Wind rotor and generator magnets of a small turbine turn together on this part, without gears. Positions are in mm forward from the rear face of the rear bearing.

- Bearings: 17 bore, at 0 to 12 and 28 to 40, with a loose spacer between. Inner rings are 24.4 outside.
- Loose rings at 40 to 48, then the hub at 48 to 67, bore 17. All go on from the front, the bearings with a light press.
- An M16 lock nut, 19.6 high, sits against the hub's front and turns with it. The hub is spun on to 50 N m while a hand tool holds this part from the front.
- Magnet carrier: bore 20, from 7 to 23 behind the datum, fixed for good.
- Fixed brush gear begins 26 behind the datum.
- Torque 5.3 N m rated, 18.5 N m braking; storm thrust 430 N rearward.
- The front end sees damp and frost.
- Quantity: 20,000 a year.

All the parts on the front go on in turn, so the diameters step down toward the nose: a 23 mm collar, a 17 mm journal, a 16.95 mm pilot for the hub and the M16 thread. The collar's front stops the rear bearing's inner ring and its back locates the magnet carrier. At 23 mm it stays inside the 24.4 mm ring and clear of the seal.

I turn it from slim bar, zinc plate it against the damp and grind the journal to k5 last. The carrier's seat measures 20.08 mm, a press fit in the 20 mm bore, and ends flush with the carrier, 3 mm short of the brush gear. A plain seat 0.08 mm over size would strain the carrier's bore past its yield, so I turn this one to 19.8 mm and roll a straight knurl of 0.6 mm pitch up to 20.08 mm. Only its crests bite into the bore.

In service the weakest place is the 13 mm undercut behind the thread. The nut pulls with 50 / (0.2 × 0.016) = 15.6 kN; over 133 mm² that is 118 MPa. Braking adds 43 MPa of shear. C45 yields above 300. Tightening strains the wall round the key's socket more: 50 N m, between the hexagon's 9.2 mm corners and the thread's 13.5 mm core, gives up to 130 MPa of shear. That equals 225 MPa of pull, and holds too.

An 8 mm hexagon socket, 10 mm deep in the nose, takes the key that holds the shaft.

The part in FreeCAD (millimetres):

```python
"""Shaft. Z runs aft from the threaded nose; the rear bearing's rear face is at Z = 90. Names in _X also count aft, with that face at -68."""

import math
import FreeCAD as App
import Part
from FreeCAD import Vector

EDGE = 0.5  # chamfer on turned edges
DRILL_POINT = 118
LEAD_ANGLE = 30
GRIND_RELIEF = (0.3, 2.5, 15, 0.6)  # DIN 509 E: depth, length, ramp angle, corner
THREAD_RELIEF = (1.5, 5, 30, 1)  # DIN 76 B for M16
CENTRE = (2.5, 5.3, 5)  # DIN 332 A: pilot, mouth, depth
SHAFT_NUT = (16, 24, 14.8, 19.6)
STATOR_X = -79
STACK = 34
SEAT_END_X = STATOR_X + STACK
CARRIER_RECESS = 18
CARRIER_HUB_X = STATOR_X + CARRIER_RECESS
CARRIER_BORE, CARRIER_PRESS = 20, 0.08
KNURL = (0.6, 0.28)  # DIN 82 RAA, on the carrier's seat: pitch, depth; rolled up from a round of 19.8
SHAFT_BEARING = (17, 24.4, 40, 12, 32.8, 0.6)  # ISO 15, 6203-2RSL, on k5: bore, inner ring, outside, width, seal, corner
SHAFT_BEARING_X = (-108, -80)
COLLAR_X = SHAFT_BEARING_X[1] + SHAFT_BEARING[3]
SPACER_D = 23
SHAFT_X, SHAFT_THREAD, SHAFT_PITCH, THREAD_LENGTH = -158, SHAFT_NUT[0], 2, 25  # M16
KEY_AF, KEY_DEPTH, KEY_DRILL, KEY_DRILL_DEPTH, KEY_MOUTH_D = 8, 10, 8.2, 12, 10  # ISO 2936 key
HUB_PLAY, SHAFT_LEAD = 0.05, 1.5
SHAFT_LENGTH = SEAT_END_X - SHAFT_X
HUB_BORE = SHAFT_BEARING[0]
FLIP = App.Rotation(Vector(1, 0, 0), 180)


def tan(degrees):
    return math.tan(math.radians(degrees))


def turned(points):
    """Revolves an outline of (radius, z) or (radius, z, corner radius) about Z. Rounded corners are square."""
    corners = [Vector(p[0], 0, p[1]) for p in points]
    edges = []
    first = last = None
    for i, point in enumerate(points):
        start = end = corners[i]
        arc = None
        if len(point) > 2:
            radius = point[2]
            before = (corners[i - 1] - corners[i]).normalize()
            after = (corners[(i + 1) % len(corners)] - corners[i]).normalize()
            start, end = corners[i] + before * radius, corners[i] + after * radius
            middle = corners[i] + (before + after) * (radius * (1 - math.sqrt(0.5)))
            arc = Part.Arc(start, middle, end).toShape()
        if last is None:
            first = start
        else:
            edges.append(Part.LineSegment(last, start).toShape())
        if arc:
            edges.append(arc)
        last = end
    edges.append(Part.LineSegment(last, first).toShape())
    return Part.Face(Part.Wire(edges)).revolve(Vector(0, 0, 0), Vector(0, 0, 1), 360)


def relief(size, r, z, way=1):
    """The outline of an undercut in a round of radius r, running along way into its shoulder at z."""
    depth, length, angle, corner = size
    return [(r, z - way * length), (r - depth, z - way * (length - depth / tan(angle))), (r - depth, z, corner)]


def drilled(d, depth):
    """The outline of a blind hole from z = 0, with the drill's point."""
    return [(0, 0), (d / 2, 0), (d / 2, depth), (0, depth + d / 2 / tan(DRILL_POINT / 2))]


def knurl(size, r, start, end):
    """The grooves of a straight knurl in a round of radius r: 90 degrees wide, with narrow crests between them."""
    pitch, depth = size
    count = round(2 * math.pi * r / pitch)
    points = []
    for k in range(2 * count):
        radius, angle = r - depth + k % 2 * pitch / 2, math.pi * (k + 0.5) / count
        points.append(Vector(radius * math.cos(angle), radius * math.sin(angle), start))
    core = Part.Face(Part.makePolygon(points + points[:1])).extrude(Vector(0, 0, end - start))
    return Part.makeCylinder(r + 1, end - start, Vector(0, 0, start)).cut(core)


thread, journal, seat, pilot = SHAFT_THREAD / 2, SHAFT_BEARING[0] / 2, (CARRIER_BORE + CARRIER_PRESS) / 2, (HUB_BORE - HUB_PLAY) / 2
shoulder, bearing = THREAD_LENGTH + THREAD_RELIEF[1], SHAFT_BEARING_X[0] - SHAFT_X - 1
collar, carrier, lead = COLLAR_X - SHAFT_X, CARRIER_HUB_X - SHAFT_X, 0.7 * SHAFT_PITCH

centre = turned(drilled(CENTRE[0], CENTRE[2]))
centre = centre.fuse(Part.makeCone(CENTRE[1] / 2, 0, CENTRE[1] / 2 / tan(LEAD_ANGLE))).removeSplitter()
centre.Placement = App.Placement(Vector(0, 0, SHAFT_LENGTH), FLIP)

part = turned([(0, 0), (thread - lead, 0), (thread, lead), *relief(THREAD_RELIEF, thread, shoulder), (thread, shoulder), (pilot, shoulder + EDGE),
               (pilot, bearing - EDGE), (journal, bearing), *relief(GRIND_RELIEF, journal, collar), (SPACER_D / 2, collar), (SPACER_D / 2, carrier),
               *relief(GRIND_RELIEF, seat, carrier, -1)[::-1], (seat, SHAFT_LENGTH - SHAFT_LEAD), (seat - EDGE, SHAFT_LENGTH), (0, SHAFT_LENGTH)])
part = part.cut(turned(drilled(KEY_DRILL, KEY_DRILL_DEPTH)))
part = part.cut(Part.makeCone(KEY_MOUTH_D / 2, 0, KEY_MOUTH_D / 2 / tan(LEAD_ANGLE)))
key_radius = KEY_AF / 2 / math.cos(math.radians(30))
hexagon = [Vector(key_radius * math.cos(math.radians(a)), key_radius * math.sin(math.radians(a)), 0) for a in range(0, 360, 60)]
key = Part.Face(Part.makePolygon(hexagon + hexagon[:1])).extrude(Vector(0, 0, KEY_DEPTH))
part = part.cut(key)
part = part.cut(centre)
part = part.cut(knurl(KNURL, seat, carrier + GRIND_RELIEF[1] / 2, SHAFT_LENGTH))  # it runs out into the undercut

result = part.removeSplitter()
Part.show(result)
```
